This is the fixed half of a drone motor whose rotor turns outside its coils. Heights are from the mounting face.

Below is a 2 mm plate with four M3 screws on a 25 mm circle, each reaching 4 mm up. The wound stator has a 17 mm bore and 16 mm of laminations starting at height 6.5; its coils hang down to 5.0 between radii 11.5 and 19.3. A 5 mm shaft runs in two 5 x 13 x 4 bearings, the lower flush with the mounting face and the upper ending at 22.5. The rotor's steel ring, 43.3 mm inside, ends at 4.6.

Three phase leads drop through a slot in the plate at radius 16, 7.2 mm wide radially and 15.8 long. Cooling air has to enter from below. The stator gives 21 W of heat and up to 1.05 N m; the rotor can pull up with 70 N. 1,200 a year, flown over dusty ground.

Both bearings and the stator must share one axis, so they sit on a single turned piece. 6061-T6 carries the coils' heat down into the plate.

A stem of 16.96 mm takes the stator, bonded. At peak torque the bond sees 1.05 N m / 8.5 mm over 854 mm², about 0.14 MPa. A 19 mm step sets the stator's height at 6.5 mm. The bearings are bonded into 13.02 mm seats at the two ends, as far apart as the stem allows. An 11 mm bore between them leaves shoulders for the outer rings.

The flange is 42 mm across and 4 mm thick. It stays 0.6 mm below the spinning ring and 1 mm below the coils, and gives the M3 screws 4 mm of thread.

Four notches, 15.8 mm wide and open to the rim, are milled between the screws. They let air in under the coils, and one of them also passes the phase leads.

The part in FreeCAD (millimetres):

```python
"""Motor base."""

from math import cos, radians, sin

import FreeCAD as App
import Part
from FreeCAD import Vector

LEAD_IN = 0.4
BASE_D = 42
BASE_T = 4
MOTOR_PCD = 25
STEM_D, STEM_STEP_D, STEM_BORE = 17, 19, 11
LEAD_R = 16
LEAD_SLOT = (7.2, 15.8, 2.5)
STACK_Z = 6.5
STACK_H = 16
GLUE_GAP = 0.04
STACK_TOP = STACK_Z + STACK_H
BEARING_OD = 13
BEARING_W = 4
BEARING_SEAT = BEARING_OD + GLUE_GAP / 2


def polar(r, angle):
    a = radians(angle)
    return Vector(r * cos(a), r * sin(a), 0)


def rims(part, radius):
    return [e for e in part.Edges if isinstance(e.Curve, Part.Circle) and abs(e.Curve.Radius - radius) < 1e-4]


MOTOR_HOLES = [polar(MOTOR_PCD / 2, a) for a in (45, 135, 225, 315)]


def air_notches():
    """Open to the rim, so that the bell draws outside air in under the coils. One also takes the leads."""
    length = BASE_D / 3
    width, radius = LEAD_SLOT[1:]
    notch = Part.makeBox(length, width, BASE_T, Vector(LEAD_R - LEAD_SLOT[0] / 2, -width / 2, 0))
    corners = [e for e in notch.Edges if e.BoundBox.ZLength > BASE_T / 2]
    notch = notch.makeFillet(radius, corners)
    return [notch.rotated(Vector(0, 0, 0), Vector(0, 0, 1), a) for a in (0, 90, 180, 270)]


base = Part.makeCylinder(BASE_D / 2, BASE_T).multiFuse([
    Part.makeCylinder(STEM_STEP_D / 2, STACK_Z),
    Part.makeCylinder((STEM_D - GLUE_GAP) / 2, STACK_TOP),
]).removeSplitter()
base = base.cut(Part.makeCylinder(STEM_BORE / 2, STACK_TOP))
for z in (0, STACK_TOP - BEARING_W):
    base = base.cut(Part.makeCylinder(BEARING_SEAT / 2, BEARING_W, Vector(0, 0, z)))
base = base.removeSplitter()

ends = [e for e in rims(base, BEARING_SEAT / 2) + rims(base, (STEM_D - GLUE_GAP) / 2) if not 0.01 < e.Curve.Center.z < STACK_TOP - 0.01]
base = base.makeChamfer(LEAD_IN, ends + rims(base, BASE_D / 2))

base = base.cut(air_notches())
base = base.cut([Part.makeCylinder(3 / 2, BASE_T, p) for p in MOTOR_HOLES])

result = base.removeSplitter()
Part.show(result)
```
